An optical encoder needs one part that holds its lamp under the code disc and its circuit board above it. Yearly need is 20,000; the surroundings reach 105 °C.

Heights count from the machined seat on the motor housing; angles are the carrier's own.

- Housing: a 17 mm bore, true to the shaft, opens in the seat. M2.5 threads at 19.5 mm radius, 60°/180°/300°, take screws that come through the board.
- Code disc: 26 mm across, turning between heights 4.6 and 5.6, on a hub 12 mm across that comes up through the bore.
- Board: underside at 7.5, up to 46 mm across; its sensor hangs 0.9 mm below.
- Lamp: 4 mm diameter, 2.9 high, centred at 11 mm radius, 150°. Its top must stay at least 0.3 mm from the disc. Two leads, 2 mm apart, run outward and rise to the board at 17.5 mm radius.

Lamp, disc and sensor must line up without adjustment of this part, so everything is moulded in one piece: PBT with 30% glass, which stands the heat and holds its shape. A plain two-plate mould is enough, since nothing is undercut.

A 16.9 mm pilot, 1 mm high, centres the carrier in the housing's bore. Above it stands a cup, 31 mm outside with 1.5 mm walls, which leaves about 1 mm round the disc. Its 13 mm bore clears the hub by 0.5 mm.

Three 6 mm posts, joined to the cup by short webs, carry the board at 7.5 mm and pass its screws.

The lamp stands on the 1.2 mm floor in a square cradle with a 4.2 mm hole. Its top is then at 4.1 mm, 0.5 mm below the disc; the cradle stops at 3.8. A slot 3 mm wide lets the leads out through the cup's wall. Cup, posts and slot have 0.5° of draft.

CAD program (CadQuery, mm):

```python
"""Encoder carrier."""

import cadquery as cq
from math import cos, radians, sin, tan

LEAD_IN = 0.4
CLEAR = {2: 2.2, 2.5: 2.7, 3: 3.4}
MOULD_DRAFT = 0.5
LIP_BORE = 17
CARRIER_D, CARRIER_WALL, CARRIER_FLOOR, CARRIER_H, CARRIER_BORE, CARRIER_PILOT_H = 31, 1.5, 1.2, 7.5, 13, 1
POST_D, POST_PCD, POST_ANGLES = 6, 39, (60, 180, 300)
PILOT_PLAY, LAMP_PLAY = 0.1, 0.2
TRACK_R = 11
OPTIC_ANGLE = 150
LAMP_D = 4
LAMP_PITCH = 2
LAMP_LEAD_R = 17.5
CRADLE_H = 3.8


def polar(radius, angle):
    return radius * cos(radians(angle)), radius * sin(radians(angle))


def lean(length, draft):
    """What a diameter gains over a length at a draft angle."""
    return 2 * length * tan(radians(draft))


POSTS = [polar(POST_PCD / 2, a) for a in POST_ANGLES]

rise, inside, pilot = lean(CARRIER_H, MOULD_DRAFT), CARRIER_D - 2 * CARRIER_WALL, LIP_BORE - PILOT_PLAY

# Cup with its pilot
carrier = (
    cq.Workplane("XZ")
    .polyline([
        (CARRIER_BORE / 2, -CARRIER_PILOT_H),
        (pilot / 2 - LEAD_IN, -CARRIER_PILOT_H),
        (pilot / 2, -CARRIER_PILOT_H + LEAD_IN),
        (pilot / 2, 0),
        ((CARRIER_D + rise) / 2, 0),
        (CARRIER_D / 2, CARRIER_H),
        (inside / 2, CARRIER_H),
        ((inside - rise) / 2, CARRIER_FLOOR),
        (CARRIER_BORE / 2, CARRIER_FLOOR),
    ])
    .close()
    .revolve(360, (0, 0, 0), (0, 1, 0))
)
carrier = (
    carrier.edges("%CIRCLE")
    .filter(lambda e: abs(e.Center().z - CARRIER_FLOOR) < 0.01 and e.radius() > pilot / 2)
    .fillet(CARRIER_WALL / 2)
)

# Screw posts, each tied to the wall by a web
post = (
    cq.Sketch()
    .push([(POST_PCD / 2, 0)])
    .circle(POST_D / 2)
    .push([(CARRIER_D / 2 + 1, 0)])
    .rect(3, 2 * CARRIER_WALL)
    .clean()
)
posts = (
    cq.Workplane("XY")
    .placeSketch(*[post.moved(cq.Location((0, 0, 0), (0, 0, 1), a)) for a in POST_ANGLES])
    .extrude(CARRIER_H, taper=MOULD_DRAFT)
)
screw_holes = (
    cq.Workplane("XY")
    .pushPoints(POSTS)
    .circle(CLEAR[2.5] / 2)
    .extrude(CARRIER_H, taper=-MOULD_DRAFT)
)
carrier = carrier.union(posts).cut(screw_holes)

# Lamp cradle, with a slot for the leads out through the wall
optic = cq.Plane(
    origin=(*polar(TRACK_R, OPTIC_ANGLE), CARRIER_FLOOR),
    xDir=(*polar(1, OPTIC_ANGLE), 0),
    normal=(0, 0, 1),
)
cradle = (
    cq.Workplane(optic)
    .rect(LAMP_D + 2 * CARRIER_WALL, LAMP_D + 2 * CARRIER_WALL)
    .extrude(CRADLE_H - CARRIER_FLOOR)
)
lamp = cq.Workplane(optic).circle((LAMP_D + LAMP_PLAY) / 2).extrude(CARRIER_H, taper=-MOULD_DRAFT)
leads = (
    cq.Workplane(optic)
    .center((LAMP_LEAD_R - TRACK_R) / 2, 0)
    .rect(LAMP_LEAD_R - TRACK_R, LAMP_PITCH + 1)
    .extrude(CARRIER_H, taper=-MOULD_DRAFT)
)
carrier = carrier.union(cradle).cut(lamp).cut(leads)

result = carrier
```
